A rod hangs on a crank by this pin, 400 of them a year. Measure along the pin from the crank boss's face on the rod side.

The boss is iron, 80 mm thick, bored 75 mm; its mouth is opened to 83 mm for the first 4 mm. The rod's eye is 76 mm wide with its middle 45 mm out. It holds two tapered roller bearings, 65 × 100 × 23 mm, with their cones' backs 54 mm apart, and a lip seal of 75 mm bore on the crank's side. A cap on the outer end presses on the outer cone and so preloads both; a 1 mm shim between the cap and the pin's end, picked by thickness, sets how much.

The rod swings through about 130° on the pin. It pulls and pushes with 17.5 to 40 kN in work and 100 kN at peak. No play is allowed in the crank. Grease inside, dirt and water outside.

Bending at the boss governs. The boss grips only from 4 mm below its face, so 100 kN acts on a lever of 49 mm: 4.9 kN m on 75 mm gives about 118 MPa. Tempered 42CrMo4 takes that in reversal, provided the corners are round.

So the 98 mm collar has radii of 3 mm on both sides, and the bearing's shoulder one of 1.4 mm, under the cone's own corner. A formed wheel grinds journal and radius together, without a step.

The shank is 0.08 mm over its bore and pressed in. It ends 1 mm inside the boss, so a cap with three M12 screws can draw the collar hard against the face. The press fit then isn't alone in holding the pin.

Beyond the 6 mm collar come a 75 mm track for the seal and a snug 65 mm journal for both cones. Three M8 threads in the outer end hold the preload cap.

The part in build123d (millimetres):

```python
"""Crank pin. z = 0 is the shank's end inside the boss, and z points to the rod; the boss's face on the rod side is at z = 79.

CRANK_BOSS and ROD_Y count from a zero 85 mm behind that face.
"""

import math
from collections import namedtuple
from build123d import *

STOCK = 3
LEAD = 0.8
SNUG = 0.012
HARD_PRESS = 0.08
SHIM = 1
PITCH = {3: 0.5, 4: 0.7, 5: 0.8, 6: 1, 8: 1.25, 10: 1.5, 12: 1.75, 16: 2, 20: 2.5}
CRANK_BOSS = (5, 85)
ROD_Y = 130
CRANK_CONE_Y = 27
Taper = namedtuple("Taper", "bore outside width cone cup shoulder")  # the widths of cone and cup, and the bore of the cup's shoulder, which clears the cage
CRANK_PIN_BEARING = Taper(65, 100, 23, 23, 17.5, 91)
CRANK_PIN_SEAL = (75, 100, 10)
GLAND = 1.6
GLAND_W = 2.8
Hole = namedtuple("Hole", "at d depth kind pitch", defaults=("drill", 0))  # at: its mouth; kind: drill, tooling, flat, ream, bore, dowel, tap, tap through
Seat = namedtuple("Seat", "at d inner height fit mouth bevel", defaults=(0, STOCK, None, 0, False))  # a milled ring; at: its floor, which a bevel slopes by 45 degrees; fit: bore or spigot
Flat = namedtuple("Flat", "at length width height radius", defaults=(STOCK, 10))  # a milled pad or pocket; at: its floor
Oval = namedtuple("Oval", "at straight radius")  # the middle line of a milled O-ring groove; at: its floor
Gland = namedtuple("Gland", "at bore width depth")  # a round, milled O-ring groove; at: its mouth
Round = namedtuple("Round", "outside inside grooves", defaults=((), ()))  # a turned shape: (diameter, up to z) steps from z = 0; a cone adds its first diameter


def level(z, way=1, x=0, y=0):
    return Plane((x, y, z), (1, 0, 0), (0, 0, way))


def shifted(plane, x=0, y=0, z=0, turn=0):
    return Plane(plane.location * Pos(x, y, z) * Rot(0, 0, turn))


def polar(r, angle):
    return r * math.cos(math.radians(angle)), r * math.sin(math.radians(angle))


def ring(plane, r, angles, start=0):
    angles = [start + 360 * k / angles for k in range(angles)] if isinstance(angles, int) else angles
    return [shifted(plane, *polar(r, a)) for a in angles]


def tapped(planes, size, depth, through=False):
    return [Hole(p, size, depth, "tap through" if through else "tap", PITCH[size]) for p in planes]


def outline(points):
    """A polygon of (x, y) or (x, y, corner radius)."""
    with BuildSketch() as sketch:
        Polygon(*[p[:2] for p in points], align=None)
        for x, y, *r in points:
            if r:
                fillet(sketch.vertices().sort_by_distance((x, y, 0))[0], r[0])
    return sketch.sketch


def oblong(x0, x1, y0, y1, *r):
    return outline([(x0, y0, *r), (x1, y0, *r), (x1, y1, *r), (x0, y1, *r)])


def raised(sketch, plane, height, draft=0, edge=0):
    """A sketch drawn out from a plane, with draft and a rounded far edge."""
    way = plane.z_dir * math.copysign(1, height)
    face = (plane * sketch).face()
    with BuildPart() as part:
        extrude(face if face.normal_at().dot(way) > 0 else -face, abs(height), taper=draft)
        if edge:
            fillet(part.faces().sort_by(Axis((0, 0, 0), way))[-1].edges(), edge)
    return part.part


def spun(points, plane=Plane.XY):
    """A half section (r, z) revolved about the plane's z."""
    with BuildPart() as part:
        revolve(Plane.XZ * outline(points), Axis.Z)
    return part.part.moved(plane.location)


def barrel(r, z0, z1, plane=Plane.XY, bore=0):
    return spun([(bore, z0), (r, z0), (r, z1), (bore, z1)], plane)


def tap_drill(hole):
    """Diameter and full depth of the hole before tapping, or before reaming for a dowel."""
    if hole.kind == "dowel":
        return hole.d - 0.1, hole.depth + 1
    return round(hole.d - hole.pitch + 0.01, 1), hole.depth + (2 * hole.pitch if hole.kind == "tap" else 0)


def cutter(cut):
    """The room that a hole, seat, flat, gland or oval takes out."""
    if isinstance(cut, Gland):
        return barrel(cut.bore / 2 + cut.width, -cut.depth, 0.5, cut.at, cut.bore / 2)
    if isinstance(cut, Flat):
        return raised(oblong(-cut.length / 2, cut.length / 2, -cut.width / 2, cut.width / 2, cut.radius), cut.at, cut.height + 0.5)
    if isinstance(cut, Oval):
        with BuildPart() as channel:
            with BuildSketch(cut.at):
                SlotCenterToCenter(cut.straight, 2 * cut.radius + GLAND_W)
                SlotCenterToCenter(cut.straight, 2 * cut.radius - GLAND_W, mode=Mode.SUBTRACT)
            extrude(amount=GLAND + 0.5)
        return channel.part
    r = cut.d / 2
    if isinstance(cut, Seat):
        i, top, m = cut.inner / 2, cut.height + 0.5, cut.mouth
        wall = [(r, m - LEAD), (r + LEAD, m), (r, m)] if m and cut.fit == "bore" else []
        core = [(i, m), (i - LEAD, m), (i, m - LEAD)] if m and cut.fit == "spigot" else []
        return spun([(i, 0), (r, (i - r) * cut.bevel), *wall, (r, top), (i, top), *core], cut.at)
    if cut.kind in ("tap", "dowel"):
        d, depth = tap_drill(cut)
        return spun([(0, 0), (r, 0), (r, -cut.depth), (d / 2, -cut.depth), (d / 2, -depth), (0, -depth - 0.3 * d)], cut.at)
    return spun([(0, 0), (r, 0), (r, -cut.depth), (0, -cut.depth - (0.3 * cut.d if cut.kind in ("drill", "tooling") else 0))], cut.at)


def machined(blank, cuts):
    with BuildPart() as part:
        add(blank)
        for cut in cuts:
            if not isinstance(cut, Hole):
                add(cutter(cut), mode=Mode.SUBTRACT)
        for flat in (True, False):
            if holes := [cutter(c) for c in cuts if isinstance(c, Hole) and (c.kind == "flat") == flat]:
                add(holes, mode=Mode.SUBTRACT)
    return part.part


def cored(body, cores):
    with BuildPart() as part:
        add(body)
        for core in cores:
            add(core, mode=Mode.SUBTRACT)
    return part.part


def contour(steps, way):
    """The (r, z) line of turned steps, outside (way 1) or inside (-1), with a chamfer on every corner that stands out."""
    points, z0 = [], 0
    for k, (d, z1, *cone) in enumerate(steps):
        d0, before, after = (*cone, d)[0], [s[0] for s in steps[max(k - 1, 0):k]], [(*s[2:], s[0])[0] for s in steps[k + 1:k + 2]]
        drops = [way * (own - other[0]) / 2 if other else LEAD for own, other in ((d0, before), (d, after))]
        a, b = [min(max(drop, 0), LEAD) if d and not cone else 0 for drop in drops]
        for point in [(d0 / 2 - way * a, z0), (d0 / 2, z0 + a), (d / 2, z1 - b), (d / 2 - way * b, z1)]:
            if not points or math.dist(point, points[-1]) > 1e-6:
                points.append(point)
        z0 = z1
    return points


def turned(shape):
    inside = shape.inside or [(0, shape.outside[-1][1])]
    grooves = [barrel(g.face / 2 + math.copysign(0.5, g.face - g.floor), g.start, g.start + g.width, bore=g.floor / 2) for g in shape.grooves]
    return cored(spun(contour(shape.outside, 1) + contour(inside, -1)[::-1]), grooves)


CRANK_PIN_D = 75
COLLAR_ROOT = 3
CRANK_PIN_Y, PIN_ROOT = CRANK_BOSS[0] + 1, 1.4  # it ends short of the boss, so that its cap draws the collar tight; the radius under the bearing's corner
CRANK_PIN_L, PIN_COLLAR_D, CRANK_CAP_R, ROD_CAP_R = ROD_Y + CRANK_CONE_Y - SHIM - CRANK_PIN_Y, 98, 20, 14
CRANK_PIN = Round([(CRANK_PIN_D + HARD_PRESS, CRANK_BOSS[1] - CRANK_PIN_Y), (PIN_COLLAR_D, CRANK_BOSS[1] + 6 - CRANK_PIN_Y), (CRANK_PIN_SEAL[0], ROD_Y - CRANK_CONE_Y - CRANK_PIN_Y), (CRANK_PIN_BEARING.bore + SNUG, CRANK_PIN_L)])
CRANK_PIN_ROOTS = [(min(d, next_d) / 2, z, r) for (d, z), (next_d, _), r in zip(CRANK_PIN.outside, CRANK_PIN.outside[1:], (COLLAR_ROOT, COLLAR_ROOT, PIN_ROOT))]
CRANK_PIN_CUTS = tapped(ring(level(CRANK_PIN_L), ROD_CAP_R, 3), 8, 18) + tapped(ring(level(0, -1), CRANK_CAP_R, 3), 12, 24)

with BuildPart() as pin:
    add(turned(CRANK_PIN))
    for r, z, radius in CRANK_PIN_ROOTS:
        fillet(pin.edges().filter_by(GeomType.CIRCLE).sort_by_distance((r, 0, z))[0], radius)

result = machined(pin.part, CRANK_PIN_CUTS)
```
